This screw drives a gear puller: a fitter turns it, and its lower end pushes on the shaft. Heights are from that lower end.

- Turned by a 17 mm spanner; 45 kN of thrust, up to 92 N m if dry.
- Runs in a yoke, M16 × 2 and 24 mm high. Above it runs a nut-and-disc unit, 25.5 mm high, whose top has a recess 17 mm wide and 5 mm deep. It must reach the screw's head.
- At least 90 mm of travel with both stacked.
- A removable cap swivels on the end: 12 mm bore up to 18 mm, widening to 16.5 mm at 22 mm, with its mouth at 29 mm.
- The cap bears on a 9 mm ball centred at 1.2 mm, and is held by a 1 mm wire ring at 13 mm, which must close into the screw.
- Without the cap, the end seats in 60° centre holes and enters 14 mm bores.
- 6,000 a year.

At this volume the screw is headed from 42CrMo4 wire and thread rolled, then hardened. Rolling starts from a blank at pitch diameter. A 5 mm neck of 14.7 mm stays under the collar, and the recess in the nut passes over it.

The collar is 20 mm across, just covering the hexagon's 19.6 mm corners, so a spanner rests on it. The shank is 156 mm long and gives 101.5 mm of travel.

The end is turned to an 11.8 mm pilot, 24 mm long, with a 60° flank for centre holes. The ball is pressed into an 8.95 mm seat past its middle, so it stays in when the cap is off.

The ring groove is 9.7 mm in diameter. A 1 mm ring closed into it measures 11.7 mm and passes the 12 mm bore. With the cap on, this is the weakest section in thrust: 45,000 / 74 = 609 MPa, about two-thirds of the 900 MPa at which hardened and tempered 42CrMo4 yields.

Without the cap, the screw misses its 45 kN in wide centre holes. In those wider than 10 mm the flank bears and the ball doesn't, so the thrust goes through the wall around the ball's seat, 46.4 mm² at most: 45,000 / 46.4 = 970 MPa, above yield. A third of the thrust is still too much: in a centre hole 10.6 mm wide the flank touches on only 9.7 mm², and 15,000 / 9.7 = 1,546 MPa crushes it. The ball bears in centre holes up to 2 × (9 − 1.2) × tan 30° = 9 mm wide, and there the thrust takes the same way through the screw as with the cap on. The puller's instructions must call for the cap in all wider ones.

No shape of the end cures this within the brief. For the ball to bear in wider centre holes too, the end would have to be no more than 9 mm across, which leaves a wall of (9 − 8.95) / 2 = 0.025 mm at the mouth of the ball's seat. The lead engineer has to choose: either the bare end keeps this limit, or the ball may be centred lower than 1.2 mm. Cutting the end back around the ball does that, and the cap can stay as it is.

CAD program (CadQuery, mm):

```python
"""Forcing screw. The origin lies under the collar."""

from math import cos, radians, sin, tan
import cadquery as cq

THREAD_D = 16
THREAD_CHAMFER = 1.5
SHANK_L, NECK_L, NECK_D = 156, 5, 14.7
COLLAR_D, COLLAR_H, COLLAR_R, NECK_R = 20, 4, 0.4, 0.8
DRIVE_AF, DRIVE_H, DRIVE_LAND = 17, 18, 1.5  # the chamfer of a hexagon begins so far inside its flats
CROWN_D, CROWN_H, CROWN_R = 13.5, 2.5, 0.6
PILOT_D, PILOT_L = 11.8, 24  # carries the sleeve; bare, it follows a shaft into bores from 12
POINT_D, POINT_ANGLE = 10, 60  # with its ball it seats in centre holes to DIN 332
BALL_D, BALL_SEAT_D, BALL_SUNK = 9, 8.95, 1.2  # DIN 5401 ball, pressed in past its middle
DRILL_ANGLE = 118  # the ball bears in two drill cones, packed with MoS2 grease
RING_UP = 13
GROOVE_W, GROOVE_D = 1.5, 9.7  # takes the whole ring while the sleeve goes on or off
SCREW_END = -SHANK_L - PILOT_L
POINT_L = (PILOT_D - POINT_D) / 2 / tan(radians(POINT_ANGLE / 2))
BALL_TO_APEX = BALL_D / 2 / sin(radians(DRILL_ANGLE / 2))


def outline(corners):
    """A polygon through (x, y) or (x, y, corner radius)."""
    points = [corner[:2] for corner in corners]
    shape = cq.Sketch().polygon(points + points[:1])
    for x, y, *radius in corners:
        if radius:
            shape = shape.reset().vertices(cq.selectors.NearestToPointSelector((x, y, 0))).fillet(*radius)
    return shape.reset()


def drilled(diameter, depth):
    """A blind hole down from z = 0, so deep at the drill's point."""
    point = diameter / 2 / tan(radians(DRILL_ANGLE / 2))
    return (
        cq.Workplane("XZ")
        .polyline([(0, 0), (0, -depth), (diameter / 2, point - depth), (diameter / 2, 0)])
        .close()
        .revolve(360, (0, 0, 0), (0, 1, 0))
    )


def hexagon(across_flats, height, land):
    """A hexagon on z = 0, its corners chamfered at 30 degrees."""
    crown = across_flats / 2 - land
    drop = crown * tan(radians(30))
    chamfer = (
        cq.Workplane("XZ")
        .polyline([(crown, height), (2 * crown, height - drop), (2 * crown, height)])
        .close()
        .revolve(360, (0, 0, 0), (0, 1, 0))
    )
    return cq.Workplane("XY").polygon(6, across_flats / cos(radians(30))).extrude(height).cut(chamfer)


top = COLLAR_H + DRIVE_H + CROWN_H
profile = outline([
    (0, SCREW_END), (POINT_D / 2, SCREW_END), (PILOT_D / 2, SCREW_END + POINT_L), (PILOT_D / 2, -SHANK_L, 0.4),
    (THREAD_D / 2 - THREAD_CHAMFER, -SHANK_L), (THREAD_D / 2, -SHANK_L + THREAD_CHAMFER), (THREAD_D / 2, -NECK_L),
    (NECK_D / 2, -NECK_L), (NECK_D / 2, 0, NECK_R), (COLLAR_D / 2, 0, COLLAR_R), (COLLAR_D / 2, COLLAR_H),
    (CROWN_D / 2, COLLAR_H), (CROWN_D / 2, top, CROWN_R), (0, top)])
screw = cq.Workplane("XZ").placeSketch(profile).revolve(360, (0, 0, 0), (0, 1, 0))

# ring groove
groove = (
    cq.Workplane("XY", origin=(0, 0, SCREW_END + RING_UP))
    .circle(PILOT_D)
    .circle(GROOVE_D / 2)
    .extrude(GROOVE_W / 2, both=True)
)
screw = screw.cut(groove)

screw = screw.union(hexagon(DRIVE_AF, DRIVE_H, DRIVE_LAND).translate((0, 0, COLLAR_H)))

# seat of the ball
seat = drilled(BALL_SEAT_D, BALL_SUNK + BALL_TO_APEX).rotate((0, 0, 0), (1, 0, 0), 180)
screw = screw.cut(seat.translate((0, 0, SCREW_END)))

result = screw
```
